Below the loading door of a guarded machine, the wall has two equal openings, each 575 mm wide and 310 mm high, between aluminium profiles. They need a see-through filling that keeps hands out and stands up to knees, trolleys and a dropped casting.

All four sides of an opening have a slot in the middle of the profile, 12.5 mm deep and 10 mm wide at its mouth; behind its 4 mm lips it widens to 20 mm. A soft glazing strip lines the slot. At each corner, the 18 mm head of a frame screw also sits in one of the two slots, with its middle 20 mm outside the opening. The frame is put together around the filling, so it needn't be fitted afterwards. It stands indoors, with temperatures that may change by 30 °C, and is wiped with ordinary cleaners. Two a year.

Knocks decide the material: polycarbonate dents or bends where acrylic or glass would break. At two pieces a year, routing from flat sheet needs no tooling.

The pane is 4 mm thick, which leaves 3 mm of the slot on each side for the glazing strip. It measures 595 x 330 mm, so it stands 10 mm in the slot all round, with 2.5 mm to the slot's floor. The screw heads at the corners begin 20 − 9 = 11 mm outside the opening, only 1 mm from the pane's edge, so it mustn't be made larger. Even if it is pushed right over to one side, at least 7.5 mm remains in the opposite slot.

Over 30 °C the long side grows by 595 × 0.00007 × 30 = 1.2 mm, or 0.6 mm at each end. The soft strip takes that up, and it is less than the 1 mm to the screw heads.

Because the frame closes round it, the pane needs no holes, where cracks could start. The corners have a 3 mm radius.

CAD program (build123d, mm):

```python
"""Side sill pane."""

from collections import namedtuple
from build123d import *

PLATE = 20  # aluminium tooling plate
Slot = namedtuple("Slot", "grid gap lip wide knee floor depth thread tap access corner wall bite")  # access: the key hole over a central screw; bite: how far a pane stands in it
SLOT10 = Slot(40, 10, 4, 20, 8, 11, 12.5, 12, 30, 9, 3, 2.2, 10)
SLOT8 = Slot(30, 8.2, 2.2, 16.5, 5, 8.5, 9, 8, 22, 7, 2, 1.6, 7.5)
BASE_Y = 550
TABLE_Z = 550
LEG = 80
UPPER_Z = TABLE_Z - PLATE - LEG / 2
UNDER_Z = UPPER_Z - LEG / 2
POST_TOP = 2400
END_SPAN, SIDE_SPAN = 2 * BASE_Y, 1190  # between their posts
SILL_TOP, HEADER_Z, TOP_Z = 840, 1540, POST_TOP - 20
FAR_RAILS = (TABLE_Z + 20, 940, HEADER_Z, TOP_Z - 40)
REAR_RAILS = (TABLE_Z + 40, HEADER_Z, TOP_Z - 40)
FAR_STRUT_Y, CORNER_STRUT_Y = 250, BASE_Y - 40
PANE_T, LEAF_PANE_T, SCREEN_T = 4, 3, 5
FAR_NARROW_OPENING = (CORNER_STRUT_Y - FAR_STRUT_Y - 60, FAR_RAILS[2] - FAR_RAILS[1] - 40)
LEAF_H = 715
LEAF_GAP = 5
STILE = 30
NOTCH_W, NOTCH_H = 500, 240
SILL_GAP = NOTCH_W / 2 + 5  # half the opening between the end sills
Bar = namedtuple("Bar", "slot cells length tapped holes bevelled", defaults=((), (), False))


def both_ends(*cores):
    return [(x, y, end) for x, y in cores for end in (0, 1)]


ONE_CORE = both_ends((0, 0))
SILL_STRUT_BAR = Bar(SLOT10, (1, 1), SILL_TOP - UNDER_Z - 80, ONE_CORE)
FAR_STRUT_BAR = Bar(SLOT10, (1, 1), FAR_NARROW_OPENING[1], ONE_CORE)
END_SILL_RAIL_BAR = Bar(SLOT8, (1, 1), BASE_Y - SILL_GAP, [(0, 0, 1)], [("y", 0, STILE / 2)], bevelled=True)
END_SILL_POST_BAR = Bar(SLOT8, (1, 1), SILL_TOP - TABLE_Z - 2 * STILE, ONE_CORE)
SIDE_LEAF_IN, END_LEAF_IN = (span - 2 * (LEAF_GAP + STILE) for span in (SIDE_SPAN, END_SPAN))
MULLION_BAR = Bar(SLOT8, (1, 1), LEAF_H - 2 * STILE, ONE_CORE)
NOTCH_POST_BAR = Bar(SLOT8, (1, 1), NOTCH_H - STILE, ONE_CORE)
NOTCH_FOOT_BAR = Bar(SLOT8, (1, 1), (END_LEAF_IN - NOTCH_W) / 2, [(0, 0, 1)], [("y", 0, STILE / 2)], bevelled=True)
Bay = namedtuple("Bay", "width height t slot")
DEEPER_SLOT = SLOT10.depth - SLOT8.depth  # an end sill's pane runs on into its post
BAYS = {
    "Side top": Bay(SIDE_SPAN, TOP_Z - HEADER_Z - 40, PANE_T, SLOT10),
    "End top": Bay(END_SPAN, TOP_Z - HEADER_Z - 40, PANE_T, SLOT10),
    "Rear top": Bay(SIDE_SPAN, REAR_RAILS[2] - HEADER_Z - 40, PANE_T, SLOT10),
    "Far top": Bay(END_SPAN, FAR_RAILS[3] - HEADER_Z - 40, PANE_T, SLOT10),
    "Far window": Bay(BASE_Y + FAR_STRUT_Y - 20, FAR_STRUT_BAR.length, SCREEN_T, SLOT10),
    "Side sill": Bay(SIDE_SPAN / 2 - 20, SILL_STRUT_BAR.length, PANE_T, SLOT10),
    "End sill": Bay(END_SILL_RAIL_BAR.length - STILE + DEEPER_SLOT, END_SILL_POST_BAR.length, PANE_T, SLOT8),
    "Side leaf": Bay((SIDE_LEAF_IN - STILE) / 2, MULLION_BAR.length, LEAF_PANE_T, SLOT8),
    "End leaf": Bay(END_LEAF_IN, LEAF_H - NOTCH_H - 2 * STILE, LEAF_PANE_T, SLOT8),
    "Notch": Bay(NOTCH_FOOT_BAR.length - STILE, NOTCH_POST_BAR.length, LEAF_PANE_T, SLOT8),
}


def across(width):
    return (-width / 2, width / 2)


def prism(outline, axis, span, mode=Mode.ADD):
    """An outline of (u, v) or (u, v, corner radius), extruded over span along an axis. u, v are y, z for X; x, z for Y; x, y for Z."""
    plane = {"x": Plane.YZ.offset(span[0]), "y": Plane.XZ.offset(-span[1]), "z": Plane.XY.offset(span[0])}[axis]
    with BuildSketch(plane) as sketch:
        Polygon(*[p[:2] for p in outline], align=None)
        for u, v, radius in (p for p in outline if len(p) == 3):
            fillet(sketch.vertices().sort_by_distance((u, v, 0))[0], radius)
    extrude(sketch.sketch, span[1] - span[0], dir=plane.z_dir, mode=mode)


def rounded(u, v, radius):
    return [(u[0], v[0], radius), (u[1], v[0], radius), (u[1], v[1], radius), (u[0], v[1], radius)]


def sheet(width, height, t):
    prism(rounded(across(width), across(height), 3), "z", across(t))


bay = BAYS["Side sill"]

with BuildPart() as part:
    sheet(bay.width + 2 * bay.slot.bite, bay.height + 2 * bay.slot.bite, bay.t)

result = part.part
```
